- On the saddle of a laser cutter, holds up the fixed end of a cable chain that loops over to the cutting head.
- Datum: the saddle's top (z = 0), its middle (x = 0), and the line of two M6 threads at x = ±25 (y = 0, y pointing backwards).
- The chain's end bracket, 90 wide and 60 long, has its back on y = 27 and faces forwards. Its M5 threads are at x = 0, z = 375 and 405, and it ends at z = 420.
- Two ribs on the saddle end at y = -23.
- A 12 mm laser fiber comes from behind and climbs into the chain. It crosses y = 27 between x = -45 and -10, z = 155 and 235, and must not be pinched.
- The chain's share when the bridge starts: about 20 N in any level direction, 640 up.
- Quantity: 60 a year.

Stiffness decides the thickness here. With 20 N acting 640 up, a plate 130 wide and 5 thick leans about 3 mm at its top. In 3 mm sheet it would be about 14, and the chain would whip at each start.

The mast is an angle of S235, laser-cut and folded once: 420 high, with a foot of 45 that points forwards and stops 10 short of the ribs. The chain's bracket lies flat on the front face.

The fiber gets a window of 55 x 100 with 15 mm corners, 10 clear of its path on each side. It lies to one side, so a strip of 65 stays whole on the other and 10 on the near edge. At that height the moment is 8.9 N m, and the remaining 75 mm of width sees about 29 MPa.

Black powder coat finishes it.

The part in FreeCAD (millimetres):

```python
"""Z mast. The brief's datum lies at (0, 325, 1260) here; the axes point the same way."""

import math
import FreeCAD as App
import Part
from FreeCAD import Vector

BRACKET = 3
CLEAR = {3: 3.4, 4: 4.5, 5: 5.5, 6: 6.6, 8: 9, 10: 11, 12: 13.5, 16: 17.5, 24: 26}  # ISO 273 medium
SADDLE_Z = 1260
SLIDE_Y = 55
Z_CHAIN_R, Z_CHAIN_FIXED = 150, 250
SHOE_HOLES = (-45, -15)
Z_LOOP_Z = 1930
Z_MAST_SCREWS = [(-25, 325), (25, 325)]
Z_MAST_HALF, Z_MAST_T, FIBER_WINDOW = 65, 5, ((-55, 0), (1405, 1505))
Y, Z = Vector(0, 1, 0), Vector(0, 0, 1)


def holes(d, depth, spots, way):
    return [Part.makeCylinder(d / 2, depth, Vector(*spot), way) for spot in spots]


def slab(ys, xs, zs, radius):
    """A rectangle with round corners."""
    box = Part.makeBox(xs[1] - xs[0], ys[1] - ys[0], zs[1] - zs[0], Vector(xs[0], ys[0], zs[0]))
    corners = [e for e in box.Edges if e.BoundBox.YLength > (ys[1] - ys[0]) / 2]
    return box.makeFillet(radius, corners)


def folded(half, back, foot, bottom, top, t):
    """An L of sheet, bent at an inside radius of one thickness."""
    def at(y, z):
        return Vector(-half, y, z)

    cy, cz = back - 2 * t, bottom + 2 * t
    s = math.sqrt(0.5)
    outer = Part.Arc(at(cy, bottom), at(cy + 2 * t * s, cz - 2 * t * s), at(back, cz))
    inner = Part.Arc(at(back - t, cz), at(cy + t * s, cz - t * s), at(cy, bottom + t))
    section = Part.Wire([
        Part.LineSegment(at(back - foot, bottom), at(cy, bottom)).toShape(),
        outer.toShape(),
        Part.LineSegment(at(back, cz), at(back, top)).toShape(),
        Part.LineSegment(at(back, top), at(back - t, top)).toShape(),
        Part.LineSegment(at(back - t, top), at(back - t, cz)).toShape(),
        inner.toShape(),
        Part.LineSegment(at(cy, bottom + t), at(back - foot, bottom + t)).toShape(),
        Part.LineSegment(at(back - foot, bottom + t), at(back - foot, bottom)).toShape(),
    ])
    return Part.Face(section).extrude(Vector(2 * half, 0, 0))


back, top = SLIDE_Y + 2 * Z_CHAIN_R - BRACKET + Z_MAST_T, Z_LOOP_Z - Z_CHAIN_FIXED
mast = folded(Z_MAST_HALF, back, 45, SADDLE_Z, top, Z_MAST_T)
mast = mast.cut(slab((back - Z_MAST_T, back), *FIBER_WINDOW, 15))
mast = mast.cut(holes(CLEAR[6], Z_MAST_T, [(x, y, SADDLE_Z) for x, y in Z_MAST_SCREWS], Z))
mast = mast.cut(holes(CLEAR[5], Z_MAST_T, [(0, back, top + z) for z in SHOE_HOLES], -Y))

result = mast
Part.show(result)
```
